Background: a steered wheel hangs from a plate, which is screwed to a hollow hub. The hub runs in a crossed roller bearing, and its six M4 screws must also clamp the bearing's inner ring.

What the part must do:
- Fill the space between the plate's top face (datum) and the inner ring's underside, 3.5 mm above it.
- Fit round the hub, which is 34.98 mm across.
- Stand on the plate beside a 28 mm bearing bore, whose centre is 33 mm from the hub's axis. The bore reaches 1.2 mm under the ring's end face; the bearing in it lies 0.25 mm below the plate's top.
- Press only on the inner ring, which is 35 mm inside and 45 mm outside. A seal and the fixed outer ring follow beyond it.
- Pass on the wheel's tilting moment of 55 N m and 350 N upward without yielding.
- Pass on the steering torque, up to 12 N m, to the plate by friction: the hub ends 0.3 mm short of the plate, and the screws have play in their holes.
- Turn with the hub, endlessly.

600 are needed each year.

This ring carries compression, and the steering torque by friction on its ends, so a plain sleeve is enough. At a friction of 0.1 and a mean radius of 19 mm, the screws' 15 kN hold about 28 N m, against 12 N m. The length is 3.5 mm, set by the gap.

The bore is 35.1 mm and drops over the hub with 0.12 mm of play; the hub does the centring. The outside is 41 mm, which keeps the edge 2 mm inside the inner ring's rim and away from the seal.

With 0.3 mm chamfers, the end faces span about 35.7 to 40.4 mm. A moment of 55 N m on that ring gives a peak pressure of 22 MPa, and the vertical load adds about 1 MPa. Six M4 screws at about 2.5 kN each add some 53 MPa. On the plate, the bearing bore takes 7 of the 281 mm² of contact, which raises the 22 and 53 MPa to about 24 and 55 MPa. 6061-T6 yields near 240 MPa, so steel would only add mass. It is turned from bar. Flat, parallel ends matter most, because they set how squarely the bearing is clamped.

The model, in build123d:

```python
"""Pivot spacer."""

from build123d import *

PLATE_T = 5
EDGE = 0.3
CRB3510 = (35, 60, 10, 60, 0, 45)  # crossed rollers: static moment 210 N m; the tread's grip gives 55, a 700 N knock 100
FORK_TOP = 111
FORK_GAP, GEAR_PLATE_T = 17, 6
GEAR_PLATE_Z = FORK_TOP + FORK_GAP
GEAR_PLATE_TOP = GEAR_PLATE_Z + GEAR_PLATE_T
MOUNT_Z = 139.5
MOUNT_TOP = MOUNT_Z + PLATE_T
MAIN_SEAT_DEPTH = 3
MAIN_TOP = MOUNT_TOP + MAIN_SEAT_DEPTH
MAIN_Z = MAIN_TOP - CRB3510[2]
STEER_GEAR_HUB_D = 41


def steps(*rows, ends=(EDGE, EDGE), bore=False):
    """Contour (radius, z) of a turned outside or bore from rows (diameter, from, to), with a chamfer at each end."""
    points = [p for d, z0, z1 in rows for p in ((d / 2, z0), (d / 2, z1))]
    way = 1 if bore else -1
    (r0, z0), (r1, z1) = points[0], points[-1]
    first = [(r0 + way * ends[0], z0), (r0, z0 + ends[0])] if ends[0] else [(r0, z0)]
    last = [(r1, z1 - ends[1]), (r1 + way * ends[1], z1)] if ends[1] else [(r1, z1)]
    return first + points[1:-1] + last


def turned(outside, inside=None):
    """The solid between two contours that both run toward +z."""
    inside = inside or [(0, outside[0][1]), (0, outside[-1][1])]
    with BuildPart() as part:
        with BuildSketch(Plane.XZ):
            with BuildLine():
                Polyline(*outside, *reversed(inside), close=True)
            make_face()
        revolve(axis=Axis.Z)
    return part.part


def sleeve(d, bore, length, edge=EDGE):
    """Outside and inside of a plain spacer."""
    return steps((d, 0, length), ends=(edge, edge)), steps((bore, 0, length), ends=(edge, edge), bore=True)


PIVOT_SPACER = sleeve(STEER_GEAR_HUB_D, CRB3510[0] + 0.1, MAIN_Z - GEAR_PLATE_TOP)

result = turned(*PIVOT_SPACER)
```
